Design the underside of a four-key controller that lies in a lamp's cord; the datum is the centre of its underside, and the outline is 94 × 27 mm with 8 mm corners. A circuit board's lower face rests at Z = 5, pressed by fingers on keys at X = ±6.5 and ±19.5, and four 2.2 × 8 mm tapping screws with heads 4.2 mm across and 1.8 mm high pass up through it at X = ±32.5, Y = ±5.8 into the upper half, whose rim at Z = 6.6 has a rebate 1.2 mm deep starting 1 mm inside the outline. A 3 mm cord enters at each end at Z = 6.5, is pressed from above by a rib of the upper half that comes down to Z = 7.7 at X = ±39, and must not pull on its solder joints. The controller is used on desks indoors, and 100,000 a year are needed.

ABS, injection moulded, suits a handled case, and 2 mm walls with 2° of draft leave the mould easily. The rim stops at Z = 6.4, 0.2 mm short of the other half, so the screws clamp the board and not the rims. A lip 0.9 mm thick and 1.2 mm high enters the rebate and lines the halves up.

Four posts 7.2 mm across carry the board. Recesses 4.6 mm wide and 2.8 mm deep sink the screw heads a millimetre below the underside, and leave 1.3 mm of wall round them. Two ribs at X = ±13, midway between keys, stop the board bending under a finger.

The cord openings are notches at the rim, so they need no slide. Behind each, a rib rises to Z = 5.3, 0.3 mm into the cord's jacket, and grips it when the case closes. A tie round the cord, just inside the end wall, takes a harder pull.

CAD program (FreeCAD, mm):

```python
"""Lower shell. The board lies on four posts, in which the screws' heads are sunk, and on two ribs midway between keys."""

import math

import FreeCAD as App
import Part
from FreeCAD import Vector

DRAFT, ROOT_R = 1, 0.5
CORD_D = 3
BOARD_HOLE = 2.7
CASE_L, CASE_W, CASE_H, CASE_R, CASE_WALL = 94, 27, 13, 8, 2
SEAM_Z, SEAM_GAP, LIP_T, LIP_H = CASE_H / 2, 0.2, 0.9, 1.2  # a lip aligns the shells, which close on the board
CORD_GRIP, CASE_GRIP_X = 2.4, 39
CONTROL_Z = 5
POSTS = [(x, y) for x in (-65 / 2, 65 / 2) for y in (-11.6 / 2, 11.6 / 2)]
POST_D = 7.2
RECESS_D = 4.6
RECESS_H = 2.8
KEY_PITCH = 13
KEYPAD_W = 11.5


def roots(part, z):
    """The edges where posts and ribs rise from the face at that height."""
    floor = [f for f in part.Faces if f.BoundBox.ZLength < 0.01 and abs(f.CenterOfMass.z - z) < 0.01]
    return [
        edge
        for face in floor
        for wire in face.Wires
        if not wire.isSame(face.OuterWire)
        for edge in wire.Edges
    ]


def rounded_outline(centres, radius, z):
    """Equal arcs about the centres, counterclockwise from +X, joined by tangent lines."""
    sweep = 360 / len(centres)
    arcs = [
        Part.makeCircle(radius, Vector(x, y, z), Vector(0, 0, 1), i * sweep, (i + 1) * sweep)
        for i, (x, y) in enumerate(centres)
    ]
    edges = []
    for arc, following in zip(arcs, arcs[1:] + arcs[:1]):
        start = arc.valueAt(arc.LastParameter)
        end = following.valueAt(following.FirstParameter)
        edges += [arc, Part.makeLine(start, end)]
    return Part.Wire(edges)


def case_outline(inset, z):
    x, y = CASE_L / 2 - CASE_R, CASE_W / 2 - CASE_R
    return rounded_outline([(x, y), (-x, y), (-x, -y), (x, -y)], CASE_R - inset, z)


def slot_outline(length, width, inset=0, z=0):
    """A slot along Y."""
    y = (length - width) / 2
    return rounded_outline([(0, y), (0, -y)], width / 2 - inset, z)


def rib(x, length, width, height):
    """A drafted rib along Y, on the floor of the shell."""
    inset = height * math.tan(math.radians(DRAFT))
    bottom = slot_outline(length, width, 0, CASE_WALL)
    top = slot_outline(length, width, inset, CASE_WALL + height)
    return Part.makeLoft([bottom, top], True, True).translated(Vector(x, 0, 0))


def case_shell():
    """A controller shell, open toward +Z, with a lip, and a cord hole and a gripping rib at each end."""
    rim_z = SEAM_Z - SEAM_GAP / 2

    def tub(inset):
        narrowing = (rim_z - inset) * math.tan(math.radians(2 * DRAFT))
        wires = [case_outline(inset + narrowing, inset), case_outline(inset, rim_z)]
        solid = Part.makeLoft(wires, True, True)
        bottom = min(solid.Faces, key=lambda face: face.CenterOfMass.z)
        return solid.makeFillet(2.8 - inset, bottom.Edges)

    shell = tub(0).cut(tub(CASE_WALL))
    inside = Part.Face(case_outline(CASE_WALL, rim_z)).extrude(Vector(0, 0, LIP_H))
    lip = Part.Face(case_outline(CASE_WALL - LIP_T, rim_z)).extrude(Vector(0, 0, LIP_H)).cut(inside)
    shell = shell.fuse(lip)

    cord = Part.Face(slot_outline(2 * LIP_H + CORD_D + 0.2, CORD_D + 0.2)).extrude(Vector(0, 0, 2 * CASE_L))
    cord.Placement = App.Placement(
        Vector(-CASE_L, 0, SEAM_Z + LIP_H),
        App.Rotation(Vector(1, 1, 1), 120),  # X to Y, Y to Z, Z to X
    )
    grips = [rib(x, 8, 1.1, SEAM_Z - CASE_WALL - CORD_GRIP / 2) for x in (-CASE_GRIP_X, CASE_GRIP_X)]
    return shell.cut(cord).multiFuse(grips)


post_h = CONTROL_Z - CASE_WALL
post_top_r = POST_D / 2 - post_h * math.tan(math.radians(DRAFT))
posts = [Part.makeCone(POST_D / 2, post_top_r, post_h, Vector(x, y, CASE_WALL)) for x, y in POSTS]
ribs = [rib(x, KEYPAD_W, 1.2, CONTROL_Z - CASE_WALL) for x in (-KEY_PITCH, KEY_PITCH)]

shell = case_shell().multiFuse(posts + ribs).removeSplitter()
shell = shell.makeFillet(ROOT_R, roots(shell, CASE_WALL))

holes = []
for x, y in POSTS:
    holes.append(Part.makeCylinder(BOARD_HOLE / 2, CASE_H, Vector(x, y, 0)))
    holes.append(Part.makeCylinder(RECESS_D / 2, RECESS_H, Vector(x, y, 0)))

result = shell.cut(holes)
Part.show(result)
```
